- Turns a straight shaft into a crank with 2.5 mm throw, for two connecting rods of a diaphragm pump. Each pump has two, half a turn apart: 6,000 a year.
- Datum: the shaft's axis, and the plane where the two meet end to end.
- Shaft: 11.97 mm. A key 4 mm wide lies from 28.5 to 48.5 mm, its top 7.5 mm from the axis.
- Rod bearings: bore 20 mm, width 7 mm, centred at 27.15 and 34.65 mm. Their inner rings measure 23.8 mm outside. A 0.5 mm ring lies between them and a 4 mm ring outside.
- At 42.15 mm a balance weight follows on the same key. Its heavy side is away from the key and must lie opposite the throw.
- A nut clamps the whole row: 10 N·m / (0.2 × 8 mm) = 6 kN.
- Loads at 1,425 rpm: 180 N from each rod, so at most 360 × 2.5 mm = 0.9 N·m.

A journal that sits off centre on a straight shaft lets closed rods with ordinary ball bearings slide on from the end. I turn it from free-cutting steel about the journal, bore it 2.5 mm off centre, broach the keyway and grind the journal last.

The journal is 20.005 mm across, a light press in the bearings, and 18.5 mm long for two bearings and their rings. The 12 mm bore leaves 10 − 2.5 − 6 = 1.5 mm of wall on the thin side. The keyway therefore lies toward the throw, where 4.7 mm remains over it. On the thin side it would break through.

The collar is 23.5 mm across, so it presses on the bearing's inner ring (23.8 mm) and nothing else. It runs on to the meeting plane and sets the distance between the two cranks.

The key sees 0.9 N·m / 6 mm = 150 N on about 11.6 × 1.5 mm of flank, or 9 MPa. The bore has a 0.3 mm lead-in at the collar's end.

CAD program (FreeCAD, mm):

```python
"""Eccentric. The two stand collar to collar, half a turn apart.

The origin lies on the journal's axis, midway between the two rod bearings: 2.5 mm from the shaft's axis
and 30.9 mm from the plane where the two meet. x points toward the throw, z away from that plane.
"""

import FreeCAD as App
import Part
from FreeCAD import Vector

HEAD_Y = 30.9  # middle of each crank
THROW = 2.5  # stroke 5
ROD_BEARING = (20, 23.8, 32, 7)
JOURNAL_FIT = 0.005
SPACER_T = 0.5
END_SPACER_T = 4
CRANK_D = 12
COLLAR_D = 23.5
LEAD_IN = 0.3
JOURNAL_L = 2 * ROD_BEARING[3] + SPACER_T + END_SPACER_T
JOURNAL_FROM = -ROD_BEARING[3] - SPACER_T / 2
JOURNAL_TO = JOURNAL_FROM + JOURNAL_L
KEY_ROOF = 7.8
KEYWAY_W = 4.06


def keyed_bore(d, length):
    bore = Part.makeCylinder(d / 2, length)
    keyway = Part.makeBox(KEY_ROOF, KEYWAY_W, length, Vector(0, -KEYWAY_W / 2, 0))
    return bore.fuse(keyway).removeSplitter()


r = (ROD_BEARING[0] + JOURNAL_FIT) / 2
journal = Part.makeCylinder(r, JOURNAL_L, Vector(0, 0, JOURNAL_FROM))
top_edge = [e for e in journal.Edges if e.BoundBox.ZMin > JOURNAL_TO - 0.01]
journal = journal.makeChamfer(0.3, top_edge)
collar = Part.makeCylinder(COLLAR_D / 2, JOURNAL_FROM + HEAD_Y, Vector(0, 0, -HEAD_Y))
body = collar.fuse(journal).removeSplitter()

crank_end = Vector(-THROW, 0, -HEAD_Y)
body = body.cut(keyed_bore(CRANK_D, 2 * HEAD_Y).translated(crank_end))
body = body.cut(Part.makeCone(CRANK_D / 2 + LEAD_IN, 0, CRANK_D / 2 + LEAD_IN, crank_end))

result = body.removeSplitter()
Part.show(result)
```
